Seven encoder signals leave a servo motor through a socket on its rear cover. Datum: the centre of the cover's window, x along the motor, y across.

- Window 6 x 11 mm in a flat seat, which ends at y 10.7; the socket has 15.4 x 30.6 mm of room, and may stand out past that edge.
- M2 threads in the cover at (-3.6, 8.8) and (3.6, -10.4).
- A 1 mm gasket between them is to be squeezed to 0.8 mm.
- Seven brass pins: contact 0.9 mm, its tip 6 mm above the collar's underside; collar 1.6 x 0.6 mm; solder cup 1.2 mm, 3.2 mm long. Four stand at x -1.2 (y -3.6 to 3.6), three at x 1.2 (y -2.4 to 2.4), 2.4 mm apart.
- The plug's nose needs a mouth of 6.4 x 9.8 mm and has a free corner at (1.2, 4.8). Its M2 screws sit at (2.6, 11.4) and (-2.6, -11.4).
- It must refuse a reversed plug, be watertight when mated and bear 100 °C.
- 100,000 a year.

Water must not creep along the pins, so they are moulded into the body. PBT-GF30 suits the 100 °C and keeps its size.

The base is 15 x 30.2 x 4.2 mm; 4.4 mm of its length stand out past the seat. Under it is a 2 mm deep room over the window for the solder cups, which end 0.4 mm below the base, in the gasket's opening. The 2.2 mm wall left above holds each collar with 0.8 mm of plastic on either side.

Two feet, 3.8 mm across and 0.8 mm high, stand round the screw holes and stop the gasket at its set squeeze. The screw heads are sunk into the base.

A shroud 7.5 mm high, with a wall of 1.3 mm at its foot, guards the contacts, whose tips end 2.9 mm below its rim. In the plug's free corner a rib 1.2 mm wide juts 1.3 mm from the shroud's wall and blocks a plug that is turned round. The plug's screws get two holes for threaded inserts. Outer walls have 1° of draft.

The part in build123d (millimetres):

```python
"""Encoder socket. z = 0 is the underside of its base, 0.8 above the cover's seat."""

from build123d import *

DRAFT = 1
GASKET_GAP = 0.8
ROOF = 2.2
COLLAR_DEPTH = 1.4
SHROUD_WALL = 1.3
SIGNAL_BASE = (15, 30.2, 3.5)
SIGNAL_H = 4.2
SIGNAL_SHROUD, SIGNAL_SHROUD_H, SIGNAL_WINDOW = (9, 12.4, 1.2), 7.5, (6, 11)
SIGNAL_PINS = [(-1.2, 2.4 * k - 3.6) for k in range(4)] + [(1.2, 2.4 * k - 2.4) for k in range(3)]
SIGNAL_PIN, SIGNAL_COLLAR, SIGNAL_CUP = (0.9, 6), (1.6, 0.6), (1.2, 3.2, 0.7, 1.8)  # the cup: outside, length, bore, depth
SIGNAL_KEY = ((1, 2.2), (3.6, 5.3))  # rib in the shroud
SIGNAL_SCREWS, SIGNAL_SCREW_SEAT, SIGNAL_INSERTS = [(-3.6, 8.8), (3.6, -10.4)], 2.4, [(2.6, 11.4), (-2.6, -11.4)]
SIGNAL_STOP_D = 3.8
M2_CLEAR = 2.3
M2_HEAD_ROOM = 4.4
TOP = (Align.CENTER, Align.CENTER, Align.MAX)


def level(z):
    return Plane.XY.offset(z)


def half_section(points):
    """A closed outline of (radius, z) corners, to be revolved about z."""
    with BuildSketch(Plane.XZ) as sketch:
        Polygon(*points, align=None)
    return sketch.sketch


def rounded(size, z=0, less=0):
    with BuildSketch(level(z)) as sketch:
        RectangleRounded(size[0] - 2 * less, size[1] - 2 * less, max(size[2] - less, 0.4))
    return sketch.sketch


def field(spans, z=0, r=0):
    """A rectangle between two values of x and two of y."""
    (x0, x1), (y0, y1) = spans
    with BuildSketch(level(z)) as sketch:
        with Locations(((x0 + x1) / 2, (y0 + y1) / 2)):
            Rectangle(x1 - x0, y1 - y0)
        if r:
            fillet(sketch.vertices(), r)
    return sketch.sketch


def shroud(size, z, height):
    """The wall round a socket's pins."""
    with BuildPart() as wall:
        extrude(rounded(size, z), height, taper=DRAFT)
        extrude(rounded(size, z, SHROUD_WALL), height, taper=-DRAFT / 2, mode=Mode.SUBTRACT)
    return wall.part


SIGNAL_PIN_PLACES = [Pos(*p, SIGNAL_H - COLLAR_DEPTH) for p in SIGNAL_PINS]


def pin_tip(d, height):
    return [(d / 2, height - d / 5), (0.3 * d, height), (0, height)]


def signal_pin_outline():
    """From the cup's rim to the tip; the collar's underside is z = 0."""
    (collar, thick), (cup, length, _, _) = SIGNAL_COLLAR, SIGNAL_CUP
    return [(cup / 2, -length), (cup / 2, 0), (collar / 2, 0), (collar / 2, thick), (SIGNAL_PIN[0] / 2, thick), *pin_tip(*SIGNAL_PIN)]


def signal_pin_blank():
    with BuildPart() as pin:
        revolve(half_section([(0, -SIGNAL_CUP[1]), *signal_pin_outline()]), Axis.Z)
    return pin.part


pin = signal_pin_blank()
with BuildPart() as socket:
    extrude(rounded(SIGNAL_BASE), SIGNAL_H, taper=DRAFT)
    extrude(rounded((*SIGNAL_WINDOW, 1.5)), SIGNAL_H - ROOF, taper=DRAFT, mode=Mode.SUBTRACT)
    add(shroud(SIGNAL_SHROUD, SIGNAL_H, SIGNAL_SHROUD_H))
    extrude(field(SIGNAL_KEY, SIGNAL_H), SIGNAL_SHROUD_H, taper=DRAFT / 2)  # refuses a plug that is turned round
    with Locations(*SIGNAL_SCREWS):  # feet that limit the gasket's squeeze
        Cylinder(SIGNAL_STOP_D / 2, GASKET_GAP, align=TOP)
    with Locations(*SIGNAL_PIN_PLACES):  # moulded in
        add(pin, mode=Mode.SUBTRACT)
    with Locations((0, 0, SIGNAL_H)):
        with Locations(*SIGNAL_SCREWS):
            CounterBoreHole(M2_CLEAR / 2, M2_HEAD_ROOM / 2, SIGNAL_H - SIGNAL_SCREW_SEAT)
        with Locations(*SIGNAL_INSERTS):
            Hole(3 / 2)

result = socket.part
```
